Control wires of up to 2.5 mm² reach a contactor's normally open signal contacts through this piece, which joins an M3 screw to a silver contact tip and carries 6 A in a dusty cabinet at 50 °C. Measured outward from the axis of the moving slider, the tip, 3 mm across and 0.8 mm thick, sits at 6 mm and the screw, with its 7 mm washer, at 28 mm, both on the front face; the slider's side is at 3 mm and the plastic case ends at 39 mm. Grooves in the case and its lid, 2.1 and 2.2 mm wide with their floors 8.4 mm apart, take the two long edges; a contact bridge presses on the tip with about 1 N, and 20,000 pieces are needed a year.

A flat strip can do the whole job, since tip and screw share one face and the grooves hold both edges. It is blanked from 2 mm brass, 8.4 mm wide and 28.7 mm long, which suits 20,000 a year.

The inner end stops at 3.8 mm, 0.8 mm clear of the slider and 0.7 mm past the edge of the tip. The outer end runs 4.5 mm beyond the screw, so the 7 mm washer lies fully on metal.

Two millimetres of brass would give an M3 screw only four turns of thread. A collar 5 mm across is therefore extruded 1.2 mm out of the rear face, which makes 3.2 mm of thread, or six turns, without a separate nut.

Copper is not needed. Over the 22 mm between screw and tip the resistance is 6.2 x 10⁻⁸ x 0.022 / 16.8 x 10⁻⁶ = 0.08 mΩ, a loss of 3 mW at 6 A.

The model, in CadQuery:

```python
"""NO terminal."""

import cadquery as cq

NO_Z = 28
TERMINAL_W, TERMINAL_T, TERMINAL_IN, TERMINAL_OVER, TERMINAL_COLLAR = 8.4, 2, 3.8, 4.5, 1.2

screw = NO_Z

terminal = (
    cq.Workplane("XY", origin=(0, TERMINAL_IN, 0))
    .box(TERMINAL_W, screw + TERMINAL_OVER - TERMINAL_IN, TERMINAL_T, centered=(True, False, False))
)
collar = cq.Workplane("XY", origin=(0, screw, 0)).circle((3 + TERMINAL_T) / 2).extrude(-TERMINAL_COLLAR)
terminal = (
    terminal.union(collar)
    .faces(">Z")
    .workplane(origin=(0, screw, TERMINAL_T))
    .hole(3)  # M3
)

result = terminal
```
